At the foot of a probe holder a small stirrup surrounds a stem and pulls a fine electrode against it. A screw worked by the fingertips tightens the stirrup by pushing on the stem.

Datum: the stem's front face.

- With no electrode in place, the stirrup's front wall runs from 1.6 to 5 mm in front of the face. It is tapped M3 right through.
- Electrodes are 0.1 to 1.5 mm thick and lie in grooves in the back of the stem. The thickest draws the front wall 1.3 mm nearer to the face.
- The stem has a round pocket opposite the thread, 2.6 mm across and 2.5 mm deep. The screw pushes on its floor.
- The stirrup must not drop off the stem when the screw is slackened a little to change the electrode.
- The stirrup is 10 mm high, and the user's fingers need a grip in front of it, not wider than the stirrup.
- Fingertips give about 0.1 N m.
- Saline and alcohol reach it.
- 150 a year.

The tip does two jobs: it pushes on the stem, and it stays in the pocket so that the stirrup can't slip off while an electrode is changed. It is therefore a plain nose, 2.2 mm across and 3 mm long, which fits the pocket and has no thread to catch.

Behind it come the M3 thread and a relief under the shoulder. The screw is 8 mm long below the shoulder. Tight on the pocket's floor, that leaves 0.5 mm between shoulder and stirrup with no electrode, and 1.8 mm with the thickest, so the push always reaches the stem. At least 2.8 mm of thread is then engaged.

The knurled head is 8 mm across and 5.5 mm long, inside the stirrup's 10 mm. A neck of 5 mm holds it 2 mm off, which makes room for fingertips.

It is turned and knurled from C360 brass bar and chrome plated against saline.

The part in CadQuery (millimetres):

```python
"""Stirrup screw. The head is knurled, but drawn plain.

The shoulder lies at z = 0, with the head above it. When the screw is tight, the stem's front face is at z = -5.5.
"""

import cadquery as cq

EDGE = 0.5
RELIEF = {3: (2.2, 1.1), 4: (3, 1.5), 5: (4.2, 1.1), 6: (4.4, 2), 8: (6.4, 1.5)}  # diameter and width of the relief under a shoulder
KNOB_EDGE = 0.4
PINCH_D = 3
PINCH_L = 8
PINCH_TIP_D = 2.2
PINCH_TIP_L = 3
PINCH_NECK_D, PINCH_NECK, PINCH_HEAD_D, PINCH_HEAD = 5, 2, 8, 5.5


def half_section(*steps):
    """Half the section of a round piece in the XZ plane, from (diameter, z) corners, closed along the axis."""
    points = [(0, steps[0][1]), *[(d / 2, z) for d, z in steps], (0, steps[-1][1])]
    return cq.Workplane("XZ").polyline(points).close()


def land(d, z0, z1, edge0=0, edge1=0):
    """Corners of one diameter from z0 up to z1, with its chamfers."""
    low = [(d - 2 * edge0, z0), (d, z0 + edge0)] if edge0 else [(d, z0)]
    return low + ([(d, z1 - edge1), (d - 2 * edge1, z1)] if edge1 else [(d, z1)])


def shank(d, length, edge=EDGE):
    """A thread below a shoulder at z = 0, with its relief."""
    relief_d, relief = RELIEF[d]
    return [*land(d, -length, -relief, edge), *land(relief_d, -relief, 0)]


PINCH_OUTLINE = [
    *land(PINCH_TIP_D, -PINCH_L, 0, 0.2)[:2],
    *shank(PINCH_D, PINCH_L - PINCH_TIP_L, (PINCH_D - PINCH_TIP_D) / 2),
    *land(PINCH_NECK_D, 0, PINCH_NECK),
    *land(PINCH_HEAD_D, PINCH_NECK, PINCH_NECK + PINCH_HEAD, KNOB_EDGE, KNOB_EDGE),
]

result = half_section(*PINCH_OUTLINE).revolve(360, (0, 0, 0), (0, 1, 0))
```
